A hydraulic vane motor turns a log grapple. This part is the track on which its vanes run. Angles are from one tie screw, heights from the lower housing's face.

- Rotor: 104 mm diameter, eight vanes 6 mm thick and 20 mm high, which need 9 mm of guidance in their slots. Their noses are rounded to 5 mm radius.
- Displacement: about 290 cm³ a turn at 250 bar, with no side load on the rotor.
- Housings: faces 44 mm apart. Each has a lip 5 mm high, 146 mm inside, with a 2 mm root radius and a 0.5 mm chamfer at its mouth. The lips must centre the part and hold it round against the oil, but the faces must clamp it.
- Ten M12 tie screws pass on a 156 mm circle.
- Two 6 mm dowels stand at 60 mm radius, at 90 and 270 degrees.
- Oil windows, 10 mm wide at 56 mm radius, have round ends centred 28 and 63 degrees to both sides of 0 and 180 degrees.
- 300 a year.

The vanes slide under load, so the track must be hard over a tough core. I turn the ring from 16MnCr5, mill the track, case-harden and grind it.

Two opposite lobes balance the oil forces. Their 63 mm radius is the most that leaves the vanes 9 mm in their slots. Lands of 52.5 mm clear the rotor by 0.5 mm. Over 44 mm of height this gives 291 cm³ a turn, vanes deducted. Each land and lobe spans 46 degrees against a vane pitch of 45, so one vane always seals on it. The ramps between them face the windows.

A 145.96 mm spigot at each end fits the lips. It is 5.5 mm long, so the shoulders stand 0.5 mm clear and the end faces take the clamping. A 2 mm chamfer clears the lip's root. Outside, at 156 mm diameter, ten half-round scallops of 7.5 mm radius let the screws pass. They leave 7.5 mm of wall at the lobes' middle. The dowel holes are 6.3 mm, since they only set the angle.

The model, in FreeCAD:

```python
"""Cam ring."""

import math

import FreeCAD as App
import Part
from FreeCAD import Vector

UP = Vector(0, 0, 1)
EDGE = 0.5  # lead-in chamfer
SLIP = 0.04
RING_OD = 156
STACK = (75, 131, 175, 233)
SCREW_CIRCLE = 156
SCREWS = 10
SCALLOP_R = 7.5
LIP_H = 5
LIP_BORE = 146
LIP_ROOT = 2
RING_SPIGOT_L, RING_SPIGOT_ROOT = LIP_H + 0.5, 1  # the shoulders stand clear of the lips, so that the screws clamp the ring's faces
LAND_R = 52.5
LOBE_R = 63
RAMP_R = 31
DWELL = 23  # half of each land and lobe: a little over half the vanes' pitch, so that a vane always seals on it
DOWEL_R = 60
DOWEL_HOLE = 6.3
RING_Z, UPPER_Z = STACK[1:3]
RING_H = UPPER_Z - RING_Z


def radial(r, angle, z=0):
    return Vector(r * math.cos(math.radians(angle)), r * math.sin(math.radians(angle)), z)


SCREW_ANGLES = [k * 360 / SCREWS for k in range(SCREWS)]
DOWEL_PLACES = [radial(DOWEL_R, a) for a in (90, 270)]
RING_SPIGOT_R = (LIP_BORE - SLIP) / 2  # ground, and so are the lips round it


def ring_end(base, way):
    """Profile of one end of the ring, from the axis out to the rim; way is 1 upwards from base, -1 downwards."""

    def at(r, z):
        return Vector(r, 0, base + way * z)

    root_start = at(RING_SPIGOT_R, RING_SPIGOT_L - RING_SPIGOT_ROOT)
    root_end = at(RING_SPIGOT_R + RING_SPIGOT_ROOT, RING_SPIGOT_L)
    sag = RING_SPIGOT_ROOT * (1 - math.sqrt(0.5))
    root = Part.Arc(root_start, at(RING_SPIGOT_R + sag, RING_SPIGOT_L - sag), root_end).toShape()
    spigot = Part.makePolygon([at(0, 0), at(RING_SPIGOT_R - LIP_ROOT, 0), at(RING_SPIGOT_R, LIP_ROOT), root_start])
    shoulder = Part.makePolygon([root_end, at(RING_OD / 2 - EDGE, RING_SPIGOT_L), at(RING_OD / 2, RING_SPIGOT_L + EDGE)])
    return spigot.Edges + [root] + shoulder.Edges


def cam_track(land_r=LAND_R):
    """Two lobes on the x axis and two lands on the y axis. Each ramp is two tangent arcs, so matched that rising vanes take the oil that falling ones give up."""
    land, lobe, inner = radial(land_r, 90 - DWELL), radial(LOBE_R, DWELL), radial(LOBE_R - RAMP_R, DWELL)
    outward = radial(1, 90 - DWELL)
    span = land - inner
    outer_r = (span.Length**2 - RAMP_R**2) / (2 * (RAMP_R - span.dot(outward)))
    outer = land + outward * outer_r
    crest = inner + (outer - inner).normalize() * RAMP_R
    ramp = [
        (land, outer + (land + crest - outer * 2).normalize() * outer_r, crest),
        (crest, inner + (crest + lobe - inner * 2).normalize() * RAMP_R, lobe),
    ]
    arcs = []
    # each lobe or land, then the ramp that follows it anticlockwise
    for r, middle, sx, sy, way in (
        (LOBE_R, 0, 1, 1, -1),
        (land_r, 90, -1, 1, 1),
        (LOBE_R, 180, -1, -1, -1),
        (land_r, 270, 1, -1, 1),
    ):
        arcs.append(Part.Arc(radial(r, middle - DWELL), radial(r, middle), radial(r, middle + DWELL)))
        for points in ramp[::way]:
            arcs.append(Part.Arc(*[Vector(p.x * sx, p.y * sy, 0) for p in points[::way]]))
    return Part.Face(Part.Wire([arc.toShape() for arc in arcs]))


axis = Part.makeLine(Vector(0, 0, RING_H), Vector(0, 0, 0))
rim = Part.makeLine(
    Vector(RING_OD / 2, 0, RING_SPIGOT_L + EDGE),
    Vector(RING_OD / 2, 0, RING_H - RING_SPIGOT_L - EDGE),
)
profile = Part.Wire(ring_end(0, 1) + [rim] + ring_end(RING_H, -1)[::-1] + [axis])
ring = Part.Face(profile).revolve(Vector(0, 0, 0), UP, 360)

scallop = Part.makeCylinder(SCALLOP_R, RING_H, Vector(SCREW_CIRCLE / 2, 0, 0))
for angle in SCREW_ANGLES:
    ring = ring.cut(scallop.rotated(Vector(0, 0, 0), UP, angle))

ring = ring.cut(cam_track().extrude(UP * RING_H))

for place in DOWEL_PLACES:
    ring = ring.cut(Part.makeCylinder(DOWEL_HOLE / 2, RING_H, place))

result = ring
Part.show(result)
```
